- Keeps a mains driver electrically apart from the metal body round it: at least 5 mm of creepage.
- Datum: rear face of the body's metal floor, z rearward; body, neck and wire hole share one axis.
- Metal bosses come in to radius 15.2 at the floor and 16 at z = 18, with 0.8 mm fillets at their feet.
- A plastic neck closes the room at z = 18. Its lip reaches forward to z = 13 and is 26.6 mm across at the root, narrowing by 1 degree a side.
- The driver board, 20.6 mm wide and 1 mm thick, runs parallel to the axis, its near face 3.5 mm to one side. It ends at z = 1.7 and needs a stop there.
- Two wires, 1.3 mm thick, leave forward through a 7 mm hole in the floor and a metal-cored board. The hole's metal ends at z = −4.2 and must be lined.
- Air inside reaches about 80 °C; a driver fault must not set the part alight.
- 200,000 a year.

Insulation, heat and fire point to flame-retardant polycarbonate, injection moulded as a cup with a 1.2 mm wall, 1.1 mm in the nose.

The mouth slips over the neck's lip with 0.25 mm of play to a side, and both taper by 1 degree, so the gap stays even. The cup is 17.5 mm long. That leaves 0.5 mm before the neck, so the neck shuts it in without squeezing it. The lap is 4.5 mm; with 1.2 mm across the mouth and 1.2 mm on to the nearest boss, the path is about 7 mm.

A nose, 6.5 mm across at its root, goes through the wire hole and ends 0.5 mm beyond the metal. Its 4.1 mm bore passes both wires side by side. The floor's inner face lies 0.5 mm short of the driver board and stops it from sliding out of place.

CAD program (FreeCAD, mm):

```python
"""Driver cover. An insulating cup over the neck's lip. Its nose lines the wire hole through the heatsink's floor and the LED board."""

from math import radians, tan
import FreeCAD as App
import Part
from FreeCAD import Vector

SINK_L = 35
FLOOR_Z = 14.5
FLOOR_T = 2.5
WIRE_HOLE_D = 7
BACK_Z = FLOOR_Z + FLOOR_T
FILM_T = 0.1
LED_BOARD_T = 1.6
LED_Z = FLOOR_Z - FILM_T - LED_BOARD_T
LIP_R = 13.3
COVER_WALL, COVER_DRAFT, COVER_PLAY, END_PLAY = 1.2, 1, 0.25, 0.5
NOSE_Z = LED_Z - END_PLAY
EDGE, FILLET = 0.3, 0.6  # small broken edges, and rounded corners of mouldings


def slope(angle):
    return tan(radians(angle))


length, tip = SINK_L - BACK_Z - END_PLAY, NOSE_Z - BACK_Z
mouth, nose = LIP_R + COVER_PLAY, WIRE_HOLE_D / 2 - COVER_PLAY
floor, lean = mouth - length * slope(COVER_DRAFT), -tip * slope(COVER_DRAFT)
root, outer, inner = (nose, 0), (floor + COVER_WALL, 0), (floor, COVER_WALL)
points = [(nose - COVER_WALL, tip), (nose - lean, tip), root, outer, (mouth + COVER_WALL, length),
          (mouth, length), inner, (nose - COVER_WALL + lean, COVER_WALL)]
profile = Part.makePolygon([Vector(x, 0, z) for x, z in points + points[:1]])
cover = Part.Face(profile).revolve(Vector(0, 0, 0), Vector(0, 0, 1), 360)
for corner, radius in (root, EDGE), (outer, FILLET + COVER_WALL), (inner, FILLET):
    edges = [e for e in cover.Edges if isinstance(e.Curve, Part.Circle) and abs(e.Curve.Radius - corner[0]) < 1e-5]
    cover = cover.makeFillet(radius, edges)

result = cover
Part.show(result)
```
